- A robot's skirt is made of a front and a back shell, 3 mm ABS, which meet in a seam down each side with a gap of 0.6 mm. This part keeps the two edges flush over the middle of the seam.
- Heights are from the floor, widths from the upright axis. The skirt's outside is nearly elliptical: 235 mm half width and 206 mm half depth at 250 mm, and 210 and 181 mm at 410 mm. For draft, each shell also leans in by 3° from the seam, so that the two meet there in a blunt ridge of 174°.
- Similar parts occupy the seam below 288 mm and above 418 mm. They belong to the front shell; this one belongs to the back shell.
- The back shell is pulled off rearwards for service and must find its place again without tools.
- Load: a hand pressing on the seam, 50 N.
- Nothing may show outside.
- Needed: 100 a year, the same piece for both sides.

Formed shells are thin and their edges wander, so the seam needs a backing that spans both. A strip bonded inside the back shell reaches behind the front shell's edge and stops it from sinking in.

It must follow a surface curved both ways, which a flat strip would not do without pulling the shells out of shape. Printing in ABS gives that curve directly and bonds well to the ABS shell. It is printed standing on one of its short ends, so that the layers run across the seam and a hand on the seam doesn't bend them apart.

The strip is 36 mm wide, 18 mm to each side of the seam, and 3 mm thick. It runs from 290 to 416 mm, 2 mm clear of its neighbours. Its face lies 0.1 mm under the shells, which leaves room for adhesive on one side and sliding on the other.

The last 4 mm of each long side slope away by 1.2 mm. This lead-in guides the front shell's edge over the strip when the back is pushed home.

The model, in CadQuery:

```python
"""Knee lap."""

import math
import cadquery as cq

WALL = 3
BOND = 0.2  # the strip's face lies half of this under the shells
LEAN = math.tan(math.radians(3))  # draft at the side seams
SKIRT = [(110, 252, 220, 2.95), (190, 244, 213, 2.65), (250, 235, 206, 2.48), (410, 210, 181, 2.25), (530, 187, 152, 2.2),
         (556, 178, 142, 2.2), (570, 161, 126, 2.3), (577, 137, 106, 2.5), (588, 108, 82, 2.5)]
SKIRT_LAPS = [(162, 288), (290, 416), (418, 544)]
LAP_W, LAP_T, LAP_LEAD_IN = 36, 3, (4, 1.2)


def fair(rows):
    """A function of 0..1 that runs smoothly through the rows and never overshoots them."""
    steps = [math.dist(a[:3], b[:3]) for a, b in zip(rows, rows[1:])]
    run = [sum(steps[:k]) for k in range(len(rows))]
    rates = [[(v - u) / h for u, v in zip(a, b)] for a, b, h in zip(rows, rows[1:], steps)]
    slopes = [rates[0], *([2 * p * q / (p + q) if p * q > 0 else 0 for p, q in zip(a, b)] for a, b in zip(rates, rates[1:])), rates[-1]]

    def row(s):
        k = min(max(sum(r <= s * run[-1] for r in run) - 1, 0), len(steps) - 1)
        t, h = (s * run[-1] - run[k]) / steps[k], steps[k]
        return [(1 + 2 * t) * (1 - t) ** 2 * a + t * (1 - t) ** 2 * h * p + t * t * (3 - 2 * t) * b + t * t * (t - 1) * h * q
                for a, b, p, q in zip(rows[k], rows[k + 1], slopes[k], slopes[k + 1])]

    return row


def solve(rising, value, low=0.0, high=1.0):
    """Where a rising function takes this value."""
    for _ in range(22):
        middle = (low + high) / 2
        low, high = (middle, high) if rising(middle) < value else (low, middle)
    return (low + high) / 2


class Skin:
    """The front half of a body given by rows; s runs up it, and t round it from +X over the front to -X."""

    def __init__(self, rows):
        self.row = fair(rows)

    def outside(self, s, t):
        z, a, b, n = self.row(s)
        r = (abs(math.cos(t)) ** n + max(math.sin(t), 0) ** n) ** (-1 / n)
        y = b * r * math.sin(t)
        return (a * r - LEAN * y) * math.cos(t), -y, z

    def normal(self, s, t):
        u = [p - q for p, q in zip(self.outside(s + 0.002, t), self.outside(s - 0.002, t))]
        v = [p - q for p, q in zip(self.outside(s, t + 0.01), self.outside(s, t - 0.01))]
        n = u[1] * v[2] - u[2] * v[1], u[2] * v[0] - u[0] * v[2], u[0] * v[1] - u[1] * v[0]
        return [c / math.hypot(*n) for c in n]

    def under(self, s, t, depth):
        return [p - depth * n for p, n in zip(self.outside(s, t), self.normal(s, t))]

    def level(self, z):
        return solve(lambda s: self.row(s)[0], z)

    def heights(self, low, high, count):
        s0, s1 = self.level(low), self.level(high)
        return [low, *(self.row(s0 + (s1 - s0) * k / count)[0] for k in range(1, count)), high]

    def beside_seam(self, s, y, depth):
        """The point depth under the outside and y from the side seam, in the plane that lies square to the seam at s."""
        origin = cq.Vector(*self.outside(s, 0))
        way = cq.Vector(*self.outside(s + 0.002, 0)) - cq.Vector(*self.outside(s - 0.002, 0))
        at = lambda u: cq.Vector(*self.under(u, solve(lambda t: -self.under(u, t, depth)[1], abs(y), 0, 0.8), depth))
        point = at(solve(lambda u: (at(u) - origin).dot(way), 0, s - 0.05, s + 0.05))
        point = point - way * ((point - origin).dot(way) / way.dot(way))
        return cq.Vector(point.x, y, point.z)


SKIRT_SKIN = Skin(SKIRT)


def seam_lap(skin, low, high, count=6):
    """A strip that lies behind both edges of the right side seam, with a lead-in along each of its own."""
    edge, (ramp, drop), face = LAP_W / 2, LAP_LEAD_IN, WALL + BOND / 2
    half = [(edge / 2, face), (edge - ramp, face), (edge, face + drop), (edge, face + LAP_T)]
    corners = [(0, face), *half, (0, face + LAP_T), *[(-y, depth) for y, depth in half[::-1]]]
    levels = [skin.level(z) for z in skin.heights(low, high, count)]
    rails = [
        cq.Edge.makeSpline([skin.beside_seam(s, y, depth) for s in levels], parameters=list(range(count + 1)))
        for y, depth in corners
    ]
    sides = [cq.Face.makeRuledSurface(a, b) for a, b in zip(rails, rails[1:] + rails[:1])]
    ends = [
        cq.Face.makeFromWires(cq.Wire.makePolygon(points, close=True))
        for points in ([rail.startPoint() for rail in rails], [rail.endPoint() for rail in rails])
    ]
    return cq.Solid.makeSolid(cq.Shell.makeShell([*sides, *ends]))


result = cq.Workplane(obj=seam_lap(SKIRT_SKIN, *SKIRT_LAPS[1]))
```
